A mower's track hangs on a shelf that is folded out from the frame's side wall. Three stiffeners per side must keep that corner from closing.

Datum: the corner where the wall's outer face meets the shelf's top face, at 90 degrees.

- The shelf reaches 50 mm out from the wall. Wall and shelf are 3 mm steel, with a 4 mm inside radius in the corner.
- In a bump each stiffener takes 690 N upward, acting 82 mm out from the wall.
- The rubber track passes above, nowhere closer than 70 mm over the shelf.
- Mud must not lodge in closed pockets.
- 3,600 a year.

A flat triangular plate, welded to both faces, is the least metal that holds a right angle, and it leaves both sides open for mud to fall out. It is laser-cut from 4.76 mm S235, with no bend.

It reaches 46 mm along the shelf, which leaves 4 mm at the edge for a weld, and 55 mm up the wall, at least 15 below the track. The inner corner is cut off by 6 mm to clear the bend's 4 mm radius. The two tips end in 8 mm flats, since a sharp tip would burn away in welding.

The moment is 690 N x 82 mm = 57 N m. Across the corner the plate is about 36.6 mm deep, so the stress is roughly 53 MPa, well under S235's 235 MPa. Tumbling takes off the burrs before welding.

CAD program (build123d, mm):

```python
"""Gusset."""

from build123d import *

PLATE = 4.76
GUSSET_SIZE = (46, 55)


def front_view(y=0.0):
    """Sketches in (x, z); extrudes toward -y."""
    return Plane.XZ.offset(-y)


def outline(plane, corners):
    """A polygon; a third number rounds that corner."""
    area = sum(a[0] * b[1] - a[1] * b[0] for a, b in zip(corners, [*corners[1:], corners[0]]))
    with BuildSketch(plane) as sketch:
        Polygon(*[c[:2] for c in corners[::1 if area > 0 else -1]], align=None)
        for corner in corners:
            if len(corner) > 2:
                fillet(sketch.vertices().sort_by_distance(corner[:2])[0], corner[2])
    return sketch.sketch


wide, high = GUSSET_SIZE
with BuildPart() as gusset:
    extrude(outline(front_view(), [(6, 0), (wide, 0), (wide, 8), (8, high), (0, high), (0, 6)]), PLATE / 2, both=True)

result = gusset.part
```
